A stud clamps an aluminium plate at the moving end of a test actuator, and the force of 2.5 kN reverses through that joint up to a million times. The stud's shoulder is only 22 mm across, and the plate's hole is 17 mm. We want a part between shoulder and plate that keeps the aluminium from settling under it.

The stud's shank is 15.97 mm in diameter and runs through both; its length will be made to suit you. On the plate's face, the counterbores of two screws come within 71 mm of the stud's axis. The part moves with the actuator, so don't make it heavier than it has to be. Dry indoor air; 20 a year.

The shoulder meets its seat on a ring from 17 to 22 mm, just 153 mm². Steel can take the clamping there and aluminium would creep, so this is a thick washer of C45, turned from bar and blackened.

It is 48 mm across and 20 mm thick. The thickness does the spreading: at 30° to the axis, the usual figure for bolted joints, the pressure widens from 22 to about 45 mm on its way through, and the plate sees it over some 1,370 mm² in place of 153. The rim stays 47 mm clear of the nearest counterbore.

A 16 mm bore centres the disc on the stud with 0.03 mm of play. Both ends of the bore are chamfered to 17 mm, and the outer edges by 1 mm. That leaves 46 mm of flat face, just enough for the 45 mm that the pressure reaches. The disc weighs 0.25 kg. One 78 mm across would spread the pressure no further and weigh 0.72 kg, which is 0.47 kg more for the actuator to move.

CAD program (build123d, mm):

```python
"""Clamp disc."""

import math
from build123d import *

UP = (0, 0, 1)
CUT = Mode.SUBTRACT
LEAD_IN = 0.5
DISC_D = 48
DISC_T = 20
DISC_EYE = 16


def aim(at, way):
    """The place at a point whose z axis points along `way`."""
    return Plane(origin=at, z_dir=way).location


def outline(plane, points):
    """A closed sketch through (u, v), or (u, v, radius) at a round corner."""
    with BuildSketch(plane) as sketch:
        Polygon(*[p[:2] for p in points], align=None)
        for u, v, radius in (p for p in points if len(p) == 3):
            fillet(sketch.vertices().sort_by_distance((u, v, 0))[0], radius)
    return sketch.sketch


def turn(profile, at=(0, 0, 0), way=UP, mode=Mode.ADD):
    """Revolves (diameter, z) points about the line through `at` along `way`."""
    section = outline(Plane.XZ, [(d / 2, *rest) for d, *rest in profile])
    revolve(aim(at, way) * section, Axis(at, way), mode=mode)


def drill(bores):
    for b in bores:
        wide, deep = b.seat
        mouth = [(wide, 0), (wide, deep), (b.d, deep)] if wide else [(b.sink, 0), (b.d, (b.sink - b.d) / 2)] if b.sink else [(b.d, 0)]
        if wide and b.fit:
            mouth[:1] = [(wide + 2 * LEAD_IN, 0), (wide, LEAD_IN)]
        wall = [(b.d, b.thread), (b.core, b.thread), (b.core, b.depth)] if b.thread and b.thread < b.depth else [(b.d, b.depth)]
        point = b.core / 2 / math.tan(math.radians(70)) if b.blind else 0
        points = [(0, 0), *mouth, *wall, (0, b.depth + point)]
        turn([p for k, p in enumerate(points) if p != points[k - 1]], b.at, b.way, CUT)


def hollow(profile, bore):
    """Closes an outer profile on a bore with a lead-in at both ends."""
    first, last = profile[0][1], profile[-1][1]
    return [(bore, first + LEAD_IN), (bore + 2 * LEAD_IN, first), *profile, (bore + 2 * LEAD_IN, last), (bore, last - LEAD_IN)]


def barrel_of(d, length, edge=LEAD_IN):
    return [(d - 2 * edge, 0), (d, edge), (d, length - edge), (d - 2 * edge, length)]


profile = hollow(barrel_of(DISC_D, DISC_T, 1), DISC_EYE)
bores = ()

with BuildPart() as piece:
    turn(profile)
    drill(bores)

result = piece.part
```
